When a small air piston reaches the end of its forward stroke, 19.8 N at most, something soft must take the blow, 180 times a minute and between -10 and 60 °C. It rides on the 2.96 mm rod, against the piston's flat front face, and fills the 0.8 mm left between that face and a fixed holder whose flat runs from 3.4 to 5.5 mm across; the bore around is 6 mm at its narrowest. Air for the return stroke, from 0.15 MPa up, comes in from the side and must start the piston from this position. It may be fitted either way round, and 10,000 are needed yearly.

A tough elastic ring does this, and TPU can be injection moulded to size with its grooves. It is 0.8 mm thick to fill the gap. The bore is 2.86 mm, so it stretches onto the rod and stays with the piston.

At 4.4 mm across it leaves an open ring of 13.1 mm² on the piston face. Even at 0.15 MPa that gives 2.0 N to start the return. Three grooves in each face, 0.8 mm wide and 0.2 mm deep, let air in under the ring as well and stop it from sticking like a sucker. Both faces have them, so it cannot be fitted wrongly. The grooves of one face lie between those of the other, so at least 0.6 mm of material remains everywhere.

The holder bears on about 5 mm², which makes 4 MPa at full thrust. How far it squashes must be measured.

The model, in CadQuery:

```python
"""Bumper."""

import cadquery as cq

ROD_BORE, ROD_PLAY = 3.0, 0.04
ROD_D = ROD_BORE - ROD_PLAY
BUMPER_D, BUMPER_T = 4.4, 0.8
VENTS, VENT_W, VENT_DEPTH = 3, 0.8, 0.2  # grooves in each face let the return stroke's air under the seated bumper, whichever way round it is fitted
BREAK = 0.1

bumper = (
    cq.Workplane("XY")
    .circle(BUMPER_D / 2)
    .circle((ROD_D - BREAK) / 2)
    .extrude(BUMPER_T)
)
# the grooves of one face lie between those of the other
for z, first in ((0, 90), (BUMPER_T - VENT_DEPTH, -90)):
    grooves = (
        cq.Workplane("XY")
        .workplane(offset=z)
        .polarArray(BUMPER_D / 2, first, 360, VENTS)
        .rect(BUMPER_D / 2, VENT_W)
        .extrude(VENT_DEPTH)
    )
    bumper = bumper.cut(grooves)

result = bumper
```
